Between a reel's crank arm and its gear housing we need a piece that gives the arm a firm seat and keeps spray from the outer crank bearing.

Measure from the shoulder on the crank shaft, outward positive. From there out, the 12 mm shaft is milled to a 9.5 mm square with its corners left round. The arm, 23 mm wide here, must seat at 1.95 mm; a nut outside it clamps the stack against the shoulder. The fixed housing ends in a spigot of 23 mm diameter from −5.05 to −0.05 mm, rising from a 25.4 mm boss. The bearing is flush with the spigot's end: its inner ring, about 14.9 mm across, turns with the shaft, and the rest stands still.

The handle is pushed with up to 148 N. The piece is in plain sight and in salt spray. Yearly need: 1,500.

The nut clamps this piece against the four slivers of shoulder round the square, about 25 mm² in all. Aluminium could bruise there and let the arm work loose, and 303 stainless, though it cuts more freely, would pit in salt spray. So I choose 316 stainless, turned, milled and broached, then polished.

It is a shallow cup, 25 mm in diameter. The floor is 1.95 mm thick, and its whole outer face backs the arm. A square hole of 9.55 mm, with corners rounded like the shaft's, turns it with the crank.

The skirt covers nearly all of the spigot, with 0.2 mm clearance round it and 0.3 mm to the boss, so spray has to turn two corners to reach the bearing. Inside, the floor is cut back 0.4 mm outside a diameter of 14.8 mm, so only the bearing's inner ring can touch it.

The part in OpenSCAD (millimetres):

```openscad
// Collar. It sits on the shaft's square against the shoulder, and backs the crank arm with its whole face.
//
// The shoulder lies at z = -40.05, and outward is -z.

$fn = 96;

BOSS_Z = -35;
SPIGOT_D = 23;
SPIGOT_Z = -40;
FIT = 0.05;
CRANK_D = 12;
CRANK_FLATS = 9.5;
ARM_Z = -42;
COLLAR_D = 25;

COLLAR_FLOOR_Z = SPIGOT_Z - FIT;

eps = 0.01;

module arm_seat(z0, z1) {
    translate([0, 0, z0])
        linear_extrude(z1 - z0)
            intersection() {
                circle(d = CRANK_D + FIT);
                square(CRANK_FLATS + FIT, center = true);
            }
}

z0 = BOSS_Z - 0.3;

module collar() {
    r = COLLAR_D / 2;
    rotate_extrude()
        polygon([
            [0, ARM_Z],
            [r - 0.6, ARM_Z],
            [r, ARM_Z + 0.6],
            [r, z0 - 0.3],
            [r - 0.3, z0],
            [0, z0]
        ]);
}

module pocket() {
    translate([0, 0, COLLAR_FLOOR_Z])
        cylinder(r = SPIGOT_D / 2 + 0.2, h = z0 - COLLAR_FLOOR_Z + eps);
}

// only the bearing's inner ring is touched
module relief() {
    translate([0, 0, COLLAR_FLOOR_Z - 0.4])
        linear_extrude(0.4 + eps)
            difference() {
                circle(r = SPIGOT_D / 2 + 0.2);
                circle(r = CRANK_D / 2 + 1.4);
            }
}

difference() {
    collar();
    pocket();
    arm_seat(ARM_Z - eps, COLLAR_FLOOR_Z + eps);
    relief();
}
```
